Inside a servo, a potentiometer reads the angle of the output gear. One small part has to link the two.

- The gear has a hexagon socket, 4.0 mm across flats and 2.5 mm deep, open toward the potentiometer.
- The potentiometer's 2 mm shaft ends in a flat tongue, 1.0 mm thick, which reaches 2.4 mm into the socket.
- Any looseness between gear and tongue shows up as position error, so there must be none in either direction.
- The tongue is fitted blind: the fitter turns the shaft until it drops in, then pushes it home.
- Only the friction of the potentiometer loads the part.
- The gear room is greased. Quantity: 50,000 a year.

Freedom from play matters here, not strength, so the part should be slightly too big for its socket and slightly too tight on the tongue. Acetal gives enough to allow both and is not harmed by grease. It is moulded as a hexagon 2.5 mm long, which fills the socket.

Across flats it measures 4.1 mm, a press of 0.1 mm in the 4.0 mm socket. The slot is 0.95 mm wide for the 1.0 mm tongue, so the tongue is gripped on both flats. Along the slot there is 0.1 mm of room, because that direction carries no angle.

The slot runs right through. Its mouth has a 0.4 mm chamfer that guides the tongue in when nobody can see it. The far end of the hexagon has a 0.2 mm chamfer to start it in the socket.

The model, in CadQuery:

```python
"""Coupler."""

import math

import cadquery as cq

lead_in = 0.2
socket_af = 4
coupler_length, tongue_thickness = 2.5, 1
slot_lead_in = 0.4
coupler_grip = 0.1  # in its socket, and half as much on the tongue, so that the potentiometer has no backlash
pot_shaft_d = 2

slot = (
    cq.Workplane("XY")
    .rect(pot_shaft_d + 0.1, tongue_thickness - coupler_grip / 2)
    .extrude(coupler_length)
)

coupler = (
    cq.Workplane("XY")
    .polygon(6, (socket_af + coupler_grip) / math.cos(math.pi / 6))
    .extrude(coupler_length)
    .faces(">Z")
    .edges()
    .chamfer(lead_in)
    .cut(slot)
    .faces("<Z")
    .wires(cq.selectors.LengthNthSelector(0))
    .edges()
    .chamfer(slot_lead_in)
)

result = coupler
```
